Customers hang air fittings on our valve actuator, near the top of the cylinder. Each fitting weighs up to 5 kg, with its weight 60 mm outside the surface it is bolted to, and needs an upright face with a 12 mm hole.

The bracket goes under the head of one of the cover's M16 screws, on a flat ear. Datum is that screw's axis and the ear's top face. Under the head lies a spring washer 27.4 mm across. Towards the fitting, the ear and the barrel below it reach 21 mm from the screw. The screw stands 177 mm from the cylinder's axis, and the bracket points 30° off the line from that axis through the screw, to one side on the first bracket and to the other on the second. Within a circle of 312 mm diameter about the axis, the cover's top rises inwards as a shallow dome, by about 1 in 10. Behind the upright face the fitter needs about 20 mm for a nut.

It stands outdoors and gets no upkeep. Each actuator has two, so the yearly number is 600.

A bent strip is enough. Stainless 304, 3 mm thick, needs no paint; it is laser cut with its holes and bent once.

The flat leg has a 17.5 mm hole for the M16 screw and runs 16 mm behind it, so the whole washer is supported. In front, the upright leg's outer face stands 45 mm from the screw. Its inner face is then 21 mm clear of the ear, room for the nut.

The upright leg hangs to 49 mm below the ear's top, with the 12 mm hole at 36 mm, well clear of the bend. The bend has a 4 mm inside radius.

The strip is 40 mm wide. At the washer's edge the 5 kg bend it with 49 N × 91 mm; with a modulus of 60 mm³ that is 75 MPa. The lower corners of the upright leg are rounded by 3 mm. That is too little at the back: one back corner of the flat leg would reach 1.5 mm over the foot of the cover's dome, which is 0.15 mm high there, and the leg wouldn't lie flat on the ear. So both back corners are rounded by 12 mm; they clear the dome by 1.6 mm, and the whole washer is still supported.

The model, in FreeCAD:

```python
"""Bracket."""

import FreeCAD as App
import Part
from FreeCAD import Vector

CLEAR = {6: 6.6, 8: 9, 12: 13.5, 16: 17.5}  # clearance holes, ISO 273
SHEET_T, BEND_R = 3, 4
BRACKET_W, BRACKET_BACK, BRACKET_REACH, BRACKET_H, BRACKET_HOLE, BRACKET_HOLE_Z = 40, 16, 45, 52, 12, 39
BRACKET_BACK_R = 12  # the back corners clear the foot of the cover's dome


def edge_at(shape, point):
    """The edge whose middle is nearest to the point."""
    return min(shape.Edges, key=lambda e: e.CenterOfMass.distanceToPoint(point))


def bent_angle(reach, drop, width, back_r):
    """A flat leg along +x on z = 0, bent down at x = reach."""
    y = width / 2
    outline = [(0, 0), (reach - SHEET_T, 0), (reach - SHEET_T, SHEET_T - drop), (reach, SHEET_T - drop), (reach, SHEET_T), (0, SHEET_T), (0, 0)]
    profile = Part.makePolygon([Vector(px, -y, pz) for px, pz in outline])
    angle = Part.Face(profile).extrude(Vector(0, width, 0))
    angle = angle.makeFillet(BEND_R, [edge_at(angle, Vector(reach - SHEET_T, 0, 0))])
    angle = angle.makeFillet(BEND_R + SHEET_T, [edge_at(angle, Vector(reach, 0, SHEET_T))])
    angle = angle.makeFillet(back_r, [edge_at(angle, Vector(0, s * y, SHEET_T / 2)) for s in (-1, 1)])
    return angle.makeFillet(SHEET_T, [edge_at(angle, Vector(reach - SHEET_T / 2, s * y, SHEET_T - drop)) for s in (-1, 1)])


bracket = bent_angle(BRACKET_BACK + BRACKET_REACH, BRACKET_H, BRACKET_W, BRACKET_BACK_R)
bracket = bracket.translated(Vector(-BRACKET_BACK, 0, 0))
bracket = bracket.cut(Part.makeCylinder(CLEAR[16] / 2, SHEET_T + 2, Vector(0, 0, -1)))
bracket = bracket.cut(
    Part.makeCylinder(BRACKET_HOLE / 2, SHEET_T + 2, Vector(BRACKET_REACH - SHEET_T - 1, 0, SHEET_T - BRACKET_HOLE_Z), Vector(1, 0, 0))
)

result = bracket
Part.show(result)
```
